At each end of a servo motor's rotor, material must be available for drilling away when the rotor is balanced. Distances run outward from the end of the rotor's steel core.

1. Shaft: steel, ground to 20.04 mm. The part must stay tight up to 120 °C without a key.
2. Axial room: 4 mm in front, up to a collar on the shaft that the rotor is pressed against; 4.8 mm at the rear.
3. The core's end is 30.6 mm across. Four pegs, 2 mm wide on a 25.2 mm circle, stand 0.25 mm out of it.
4. Magnets surround the core, with their feet at 15.35 mm radius. Their field must not be short-circuited.
5. Fixed parts surround it at 19.7 mm radius.
6. Speed: 1,000 rpm.
7. Two a motor, 20,000 a year.

Steel beside the magnets would short their field, so the ring is brass, which also drills cleanly. It is turned from tube.

Brass grows more than the shaft, and that sets the bore. I make it 19.98 H7, so the fit is 0.06 mm tight, or 0.039 mm at the wide end of the tolerance. Heating by 100 K takes away 20 × 9e-6 × 100 = 0.018 mm, and at least 0.021 mm remains.

The thickness is 4 mm, the whole front gap, so the ring also passes the pressing force from core to collar. The outside is 33 mm: it overlaps the magnets' ends by more than 1 mm and keeps them from creeping out, yet stays 3.2 mm clear of the fixed parts.

The face toward the core is relieved by 0.4 mm up to 28 mm across. The pegs disappear in there, and the ring bears on the core's rim. The edges are chamfered 0.3 mm.

The model, in OpenSCAD:

```openscad
// Balance ring.

$fn = 96;

CORE_BORE = 20;
BALANCE_D = 33;
BALANCE = 4;
BALANCE_RELIEF = [28, 0.4];
BALANCE_BORE = CORE_BORE - 0.02;  // tighter than the steel core's bore, as warm brass grows away from the shaft

r = BALANCE_D / 2;
bore = BALANCE_BORE / 2;
relief = BALANCE_RELIEF[0] / 2;
depth = BALANCE_RELIEF[1];

rotate_extrude()
    polygon([
        [relief + depth, 0],
        [r - 0.3, 0],
        [r, 0.3],
        [r, BALANCE - 0.3],
        [r - 0.3, BALANCE],
        [bore + 0.3, BALANCE],
        [bore, BALANCE - 0.3],
        [bore, depth + 0.3],
        [bore + 0.3, depth],
        [relief, depth]
    ]);
```
